Behind the motor of a robot joint, a small solenoid and an encoder's read head need a common support. All positions are from the motor's axis.

- Three M3 studs at radius 44 mm, at 60°, 180° and 300°, carry the part.
- Solenoid: a 13 mm body with an M8 × 0.75 nose 3 mm long, at radius 41 mm and 120°. It pushes with 5 N.
- Read head: two M3 screws 12 mm apart, centred at radius 38 mm and 222°, with 3 mm of screw left below the head. It works with a 0.5 mm gap.
- Magnetic encoder rings, 62 mm across, turn in the middle and must pass through.
- Three motor leads, 4.6 mm thick and 8 mm apart, pass at radius 45 mm and 270°.
- Everything stays within a diameter of 112 mm.
- 2000 a year.

A flat ring does all of this, so it is laser-cut and then tapped. I choose 304 stainless: it is practically non-magnetic, so it doesn't lead the solenoid's stray field to the magnetic read head, and it holds fine threads better than aluminium.

The thickness is 3 mm, which matches the solenoid's nose and the read head's screws and gives four turns of the M8 × 0.75 thread. That is plenty for 5 N. The 66 mm bore clears the encoder rings by 2 mm all round. At 102 mm outside, the solenoid's whole 13 mm body finds a seat on the ring.

For the leads, a notch 26.6 mm wide is open to the outside, so they can be laid in from the edge with their contacts on. It leaves 8.7 mm of metal toward the bore, and the ring stays closed.

The model, in FreeCAD:

```python
"""Large brake plate."""

import FreeCAD as App
import Part
from FreeCAD import Vector

CLEAR = {3: 3.4}
pin_r = 41
encoder = 62
post_r = 44
plate_bore, plate_d = 66, 102
leads_d, leads_pitch, leads_r = 4.6, 8, 45
SOLENOID_THREAD = 8
BRAKE_PLATE_THICK = 3
READER_SCREWS, READER_SCREW_R = 12, 7
POST_ANGLES = (60, 180, 300)
PIN_ANGLE, READER_ANGLE = 120, 222


def polar(r, angle, side=0):
    return App.Rotation(Vector(0, 0, 1), angle).multVec(Vector(r, side, 0))


def drill(place, d):
    return Part.makeCylinder(d / 2, BRAKE_PLATE_THICK + 2, place + Vector(0, 0, -1))


plate = Part.makeCylinder(plate_d / 2, BRAKE_PLATE_THICK)
cuts = [drill(Vector(0, 0, 0), plate_bore)]
cuts += [drill(polar(post_r, a), CLEAR[3]) for a in POST_ANGLES]

# way for the motor's leads
width = 2 * leads_pitch + leads_d + 6
top = leads_d / 2 + 1 - leads_r
way = Part.makeBox(width, leads_r, BRAKE_PLATE_THICK + 2, Vector(-width / 2, top - leads_r, -1))
corners = [e for e in way.Edges if e.BoundBox.ZLength > BRAKE_PLATE_THICK]
cuts.append(way.makeFillet(2, corners))

cuts += [drill(polar(encoder / 2 + READER_SCREW_R, READER_ANGLE, side * READER_SCREWS / 2), 3) for side in (-1, 1)]
cuts.append(drill(polar(pin_r, PIN_ANGLE), SOLENOID_THREAD))

result = plate.cut(cuts)
Part.show(result)
```
